- Hood over a robot vacuum's left drive wheel. It holds down the wheel's swing arm, ends its travel and anchors its spring.
- Datum: floor under the robot's centre, x to the rear, left is -y.
- Stands on the chassis at z = 21, with screw holes at (-80, -100.5), (22, -149) and (42, -112). Deck above at z = 71; keep inside a 163 mm radius.
- Arm: pivots at x = -57, z = 27 on a 28 mm trunnion (y = -99 to -106) and a 7 mm pin (y = -142 to -145), supported from below. Its case has a 20.2 mm radius about the axle at (0, 33), y = -124 to -140.
- Tyre: 66 x 16 at y = -115; it drops by 26° of arm swing.
- A 9 mm lever on the arm rises to a peg at (-64.5, 59.7).
- Spring: 6.5 mm thick, along y = -133.5, z = 59.7. Its rear hook, at x = 28.5, pulls 13 N.
- A 13 x 6 microswitch senses the drop; leads cross above the spring at x = -27.
- The housing's front wall also stops the open lid: the 10 mm wide tail of the lid's hinge comes to rest against it at x = -74.7, y = -110, z = 50.5.

The arm goes in first and the housing comes down over it, so both bearings are notches open at the bottom. They flare, which lets the mould's core form them without slides.

The body is a 2 mm ABS box with its roof at z = 56. Only over the tyre does it rise, in an arch that clears the tread by 1.6 mm. This leaves a flat roof outboard for the spring, which runs 0.4 mm above it.

An opening in the roof lets peg and lever through. Its rear edge stops the lever at 26° of drop, and a small pad under the roof meets the arm's case at the top of the travel. The mould therefore sets both stops.

The spring's hook drops into a 1.4 mm notch in a fin 10 mm long, which lies in line with the pull. The switch sits on the roof on one screw and one peg. Two notched combs carry the leads over the spring, and the deck shuts them in.

CAD program (build123d, mm):

```python
"""Left wheel housing."""

import math
from functools import cache
from build123d import *

def polar(radius, angle, centre=(0, 0)):
    return (centre[0] + radius * math.cos(math.radians(angle)), centre[1] + radius * math.sin(math.radians(angle)))


SIDES = LEFT, RIGHT = -1, 1
WALL = 2
RIB = 1.6
DRAFT = 0.6
SLOPE = math.tan(math.radians(DRAFT))
PLAY = 0.3
CORNER_R = WALL / 2
NOTCH_FLARE = 1.2  # of a bearing's notch in a wall, where the halves shut
BIG_CLEAR = 3.3
TINY_PILOT = 1.5
SKIRT_Z = 19
RIM_Z = 78
DECK_Z = 73
DECK_UNDER = DECK_Z - WALL
PLATE_Z = SKIRT_Z + WALL
SWITCH_PINS = 6.5
SWITCH_PRESSED = 5.3
MODULE = 0.6
PINION_TEETH = 13
WHEEL_TEETH = 48
OUTPUT_TEETH = 56
STAGE = MODULE * (PINION_TEETH + WHEEL_TEETH) / 2
LAST_STAGE = MODULE * (PINION_TEETH + OUTPUT_TEETH) / 2
CASE_DEPTH = 14
OUTPUT_ROOM_R = 20.2
TYRE_D = 66
ARM_Y, ARM_TILT, ARM_DROP = 124, 6, 26
ARM_GEARS = [(0, 0), (STAGE, 0), (2 * STAGE, 0), (2 * STAGE + LAST_STAGE, 0)]
ARM_L = ARM_GEARS[-1][0]
PIVOT_X, PIVOT_Z = polar(ARM_L, 180 + ARM_TILT, (0, TYRE_D / 2))
TRUNNION_R = 14
ARM_PIN_D = 7
LEVER_L = 33.5
LEVER_W = 9
LEVER_T = 3.5
PEG_D = 4
HOUSING_X, HOUSING_Y, HOUSING_ROOF, ARCH_Y = (-75, 37), (103.5, 144.5), 56, 127
HOUSING_SCREWS = [(-80, 100.5), (22, 149), (42, 112)]
COMB_X, COMB_Y, COMB_Z = -27, (127.5, 139.5), 66
SPRING_Y = 133.5
ANCHOR_X = 24
ANCHOR_T, NOTCH_X, NOTCH_W = 2.6, ANCHOR_X + 4.5, 1.4


def rect(x0, x1, y0, y1, corner=0):
    with BuildSketch() as outline:
        with Locations(((x0 + x1) / 2, (y0 + y1) / 2)):
            Rectangle(abs(x1 - x0), abs(y1 - y0))
        if corner:
            fillet(outline.vertices(), corner)
    return outline.sketch


def disc(at, d):
    with BuildSketch() as outline:
        with Locations(at):
            Circle(d / 2)
    return outline.sketch


def belt_line(circles, inset=0):
    """The outline that a taut band makes round circles (centre, radius), listed anticlockwise."""
    circles = [(centre, r - inset) for centre, r in circles]
    ways = [math.degrees(math.atan2(b[1] - a[1], b[0] - a[0]) - math.acos((ra - rb) / math.dist(a, b))) for (a, ra), (b, rb) in zip(circles, circles[1:] + circles[:1])]
    with BuildSketch() as outline:
        with BuildLine():
            for k, (centre, r) in enumerate(circles):
                after, r_after = circles[(k + 1) % len(circles)]
                CenterArc(centre, r, ways[k - 1], (ways[k] - ways[k - 1]) % 360)
                Line(polar(r, ways[k], centre), polar(r_after, ways[k], after))
        make_face()
    return outline.sketch


def slot(a, b, width):
    return belt_line([(a, width / 2), (b, width / 2)])


def drafted(outline, z0, z1, draft=DRAFT, plane=Plane.XY):
    """A solid that has the outline at z0 and narrows toward z1."""
    face = outline.face()
    face = face if face.normal_at().Z > 0 else Face(face.wrapped.Complemented())
    solid = Solid.extrude_taper(face, (0, 0, abs(z1 - z0)), draft) if draft else Solid.extrude(face, (0, 0, abs(z1 - z0)))
    return (solid if z1 > z0 else solid.mirror(Plane.XY)).moved(plane.location * Pos(0, 0, z0))


def listed(outlines):
    return outlines if isinstance(outlines, list) else [outlines]


def pad(outlines, z0, z1, draft=DRAFT, plane=Plane.XY):
    """Ribs, walls and plates that grow from z0 to z1."""
    add([drafted(outline, z0, z1, draft, plane) for outline in listed(outlines)])


def pocket(outlines, z0, z1, draft=DRAFT, plane=Plane.XY):
    """Pockets and windows with their mouth at z0."""
    add([drafted(outline, z0, z1, draft, plane) for outline in listed(outlines)], mode=Mode.SUBTRACT)


def bosses(points, d, z0, z1, draft=DRAFT, plane=Plane.XY):
    pad([disc(at, d) for at in points], z0, z1, draft, plane)


def holes(points, d, z0, z1, draft=0, plane=Plane.XY):
    pocket([disc(at, d) for at in points], z0, z1, draft, plane)


def level(edges, z):
    """The edges that lie at height z."""
    return [edge for edge in edges if all(abs((edge @ t).Z - z) < 0.001 for t in (0, 0.4, 1))]


def rib(outline, z0, z1, radius=RIB / 2):
    """A rib with a rounded root, on a foot that lies sunk in the face at z0."""
    with BuildPart() as wall:
        pad(offset(outline, radius + 0.05, mode=Mode.PRIVATE), z0, z0 + math.copysign(0.2, z0 - z1), 0)
        pad(outline, z0, z1)
        round_roots(wall, z0, radius)
    return wall.part


def round_roots(piece, z, radius=CORNER_R):
    """Rounds the corners in which the last feature meets the face at height z."""
    fillet(level(piece.edges(Select.LAST), z), radius)


def along_y(outline, y0, y1):
    """A prism across the robot; the outline's points are (x, z)."""
    return drafted(outline, -y0, -y1, 0, Plane.XZ)


def saddle(at, d, way, flare=0.5):
    """Outline of a bearing that is open upward (way 1) or downward (-1); its flanks part by flare in 20."""
    return belt_line([(at, d / 2), ((at[0], at[1] + way * 20), d / 2 + flare)])


def switch_pins(switch):
    """Where the screw and the peg of a switch stand; switch is its middle and the way its lever looks."""
    at, angle = switch
    return [polar(side * SWITCH_PINS / 2, angle - 90, at) for side in SIDES]


def switch_seat(screw, peg, top):
    """A screw's boss under a plate, and a peg on it."""
    bosses([screw], 4.4, top - WALL, top - WALL - 3)
    holes([screw], TINY_PILOT, top, top - WALL - 3)
    bosses([peg], 1.9, top, top + 3, 0)


PEG_X, PEG_Z = polar(LEVER_L, 90 + ARM_DROP / 2, (PIVOT_X, PIVOT_Z))
DROP_SWITCH = (2 * PIVOT_X - PEG_X + PEG_D / 2 + SWITCH_PRESSED, 122), 180


def housing_body(inset, foot=PLATE_Z):
    """The hood over the arm, with an arch over the wheel."""
    (x0, x1), (y0, y1), arch = HOUSING_X, HOUSING_Y, TYRE_D / 2 + 3.6 - inset
    corner = CORNER_R + WALL - inset
    with BuildPart() as vault:
        pad(rect(x0 + inset, x1 - inset, y0 + inset, ARCH_Y - inset, 4 - inset), foot, RIM_Z)
        add([along_y(disc((0, TYRE_D / 2), 2 * arch), y0 - 1, y1) & drafted(rect(-40, 40, y0 - 1, y1), 45, RIM_Z, 0)], mode=Mode.INTERSECT)
        fillet(vault.edges().filter_by(GeomType.ELLIPSE), corner)
    with BuildPart() as body:
        pad(rect(x0 + inset, x1 - inset, y0 + inset, y1 - inset, 4 - inset), foot, HOUSING_ROOF - inset)
        round_roots(body, HOUSING_ROOF - inset, corner)
        add(vault.part)
    return body.part


def housing_bearings():
    pivot, (y0, y1) = (PIVOT_X, PIVOT_Z), HOUSING_Y
    return [along_y(saddle(pivot, d + PLAY, -1, NOTCH_FLARE), y - WALL - 1, y + WALL + 1) for d, y in ((2 * TRUNNION_R, y0), (ARM_PIN_D, y1))]


@cache
def make_right_wheel_housing():
    lean, outer = math.radians(ARM_DROP / 2), ARM_Y + CASE_DEPTH + WALL
    stop = PIVOT_X + (HOUSING_ROOF - PIVOT_Z) * math.tan(lean) + LEVER_W / 2 / math.cos(lean)  # where the lever ends the wheel's drop
    with BuildPart() as housing:
        add(housing_body(0))
        flank = ARCH_Y - SLOPE * (HOUSING_ROOF - PLATE_Z)
        add(rib(rect(COMB_X + 8, -COMB_X - 8, flank - WALL, flank), HOUSING_ROOF, HOUSING_ROOF + WALL, CORNER_R))  # rounds the foot of the arch
        pad([slot((x, y), (min(max(x, HOUSING_X[0] + 1), HOUSING_X[1] - 1), min(max(y, HOUSING_Y[0] + 2), HOUSING_Y[1] - 1)), 7.5) for x, y in HOUSING_SCREWS], PLATE_Z, PLATE_Z + 2.5)
        holes(HOUSING_SCREWS, BIG_CLEAR, PLATE_Z, PLATE_Z + 2.5)
        add(housing_body(WALL), mode=Mode.SUBTRACT)
        add(housing_bearings(), mode=Mode.SUBTRACT)
        pad(rect(-5, 5, ARCH_Y + 3, ARCH_Y + 6), HOUSING_ROOF - WALL, TYRE_D / 2 + OUTPUT_ROOM_R - 0.06, 0)  # the arm's upper stop
        pocket([rect(PEG_X - LEVER_W / 2 - 1, stop, outer - WALL - 0.5, outer - WALL + LEVER_T + 0.5), rect(PEG_X - 4.5, PEG_X + 3, ARM_Y - 0.2, outer)], HOUSING_ROOF, HOUSING_ROOF - WALL - CORNER_R, 0)
        # The spring's hook drops into the notch of a fin
        pad(rect(ANCHOR_X, ANCHOR_X + 10, SPRING_Y - ANCHOR_T / 2, SPRING_Y + ANCHOR_T / 2), HOUSING_ROOF - 0.5, PEG_Z + 3.5)
        add(along_y(saddle((NOTCH_X, PEG_Z), NOTCH_W, 1), SPRING_Y - 2, SPRING_Y + 2), mode=Mode.SUBTRACT)
        switch_seat(*switch_pins(DROP_SWITCH), HOUSING_ROOF)
        # Two combs carry the leads over the spring; the deck shuts them in
        pad([rect(COMB_X - 6, COMB_X + 6, y - 1.1, y + 1.1) for y in COMB_Y], HOUSING_ROOF, DECK_UNDER - 0.5)
        add(along_y(saddle((COMB_X, COMB_Z + 1.5), 6.6, 1), COMB_Y[0] - 2, COMB_Y[1] + 2), mode=Mode.SUBTRACT)
    return housing.part


@cache
def make_left_wheel_housing():
    with BuildPart() as housing:
        add(mirror(make_right_wheel_housing(), Plane.XZ, mode=Mode.PRIVATE))
    return housing.part


result = make_left_wheel_housing()
```
